A rotary evaporator's flask sits on a glass tube that a slit collet grips inside a turning hub. This part, tightened by hand, closes the collet. Positions run from the hub's front end, positive toward the flask.

- Hub: male thread M42 × 1.5, 20 mm long.
- Collet: its front end tapers at 20° to the axis, from 23.4 mm across at 4.2 to 21.8 mm at 6.5. It must be pushed toward the hub.
- Tube: 20 mm across up to 19, widening to 29.2 mm at 27. It stays in place while the part is slackened.
- Push-off ring: female thread M42 × 1.5, its rear edge at 7. It screws onto this part and needs 2 mm of spare travel backward.
- A fixed rib stands at −19.5.
- Loads: drive torque 280 × 3 = 840 N mm through the collet; sideways, from the 15 N flask, 15 × 187 / 31 = 90 N at the taper.
- Solvent splashes.
- 800 a year.

Pushing on the collet's taper wedges it onto the glass, so the ring carries a matching 20° cone in a web across its middle. The web starts 1.5 mm ahead of the hub. The ring therefore tightens on the collet and never bottoms on the hub.

Behind the web, a threaded skirt engages the hub for 17 mm. That length keeps the ring square under the flask's 90 N. The skirt ends 1.5 mm short of the fixed rib.

In front, a spigot with an M42 × 1.5 male thread takes the push-off ring. The shoulder behind it lies at 5 mm, which gives the 2 mm of spare travel. The spigot's bore is 36 mm, so it passes over the tube's wider part when the ring is slackened.

The web's hole is 21.2 mm at its narrowest and clears the tube. Its corners have 1.5 mm radii, because the clamping thrust bends the web there.

Glass-filled PBT is stiff, stands solvents and moulds both threads. Twelve flutes serve as grip.

The part in build123d (millimetres):

```python
"""Screw ring. The hub's front end lies at z = 19, and z runs toward the flask."""

from math import hypot, radians, tan
from build123d import *

RING_THREAD = 42
RAMP, COLLET_Z, COLLET_CONE = tan(radians(20)), (-8, 25.5), 5
SKIRT_Z = 1
SNUG = 2
RING_FILLET = 1.5  # inside the screw ring
RING_Z = 26
SUBTRACT = Mode.SUBTRACT


def outline(points):
    """A face through (x, y), rounded corners (x, y, radius) and arcs (x, y, x between, y between)."""
    with BuildSketch() as sketch:
        with BuildLine():
            for a, b in zip(points[-1:] + points, points):
                ThreePointArc(a[:2], b[2:], b[:2]) if len(b) == 4 else Line(a[:2], b[:2])
        make_face()
        for x, y, radius in (p for p in points if len(p) == 3):
            fillet(sketch.vertices().sort_by_distance((x, y, 0))[0], radius)
    return sketch.sketch


def spun(profile):
    """A closed profile of (r, z), revolved about z."""
    with BuildPart() as part:
        revolve(Plane.XZ * outline(profile), Axis.Z)
    return part.part


def filled(profile):
    """An open profile, closed to the axis and revolved."""
    return spun([(0, profile[0][1])] * (profile[0][0] > 0) + profile + [(0, profile[-1][1])] * (profile[-1][0] > 0))


def rod(d, z0, z1, d1=None):
    return filled([(d / 2, z0), ((d1 or d) / 2, z1)])


def facing(at, way):
    return Plane(tuple(at), z_dir=tuple(way)).location


def flutes(r0, z0, r1, z1, count, size):
    """Grip flutes along a cone."""
    flute = facing((r0 + size / 2, 0, z0), (r1 - r0, 0, z1 - z0)) * rod(2 * size, 0, hypot(r1 - r0, z1 - z0) + 1)
    with PolarLocations(0, count):
        add(flute, mode=SUBTRACT)


SEAT_R = 12.6

r, z, shoulder = RING_THREAD / 2, COLLET_Z[1] - COLLET_CONE, RING_Z - SNUG
with BuildPart() as part:
    add(spun([(r, SKIRT_Z), (25.6, SKIRT_Z), (24.5, shoulder), (r, shoulder), (r, 40), (18, 40), (17.8, RING_Z, RING_FILLET), (SEAT_R - (RING_Z - z) * RAMP, RING_Z), (SEAT_R, z), (r, z, RING_FILLET)]))
    flutes(26.4, SKIRT_Z + 3, 25.4, shoulder, 12, 3.5)

result = part.part
```
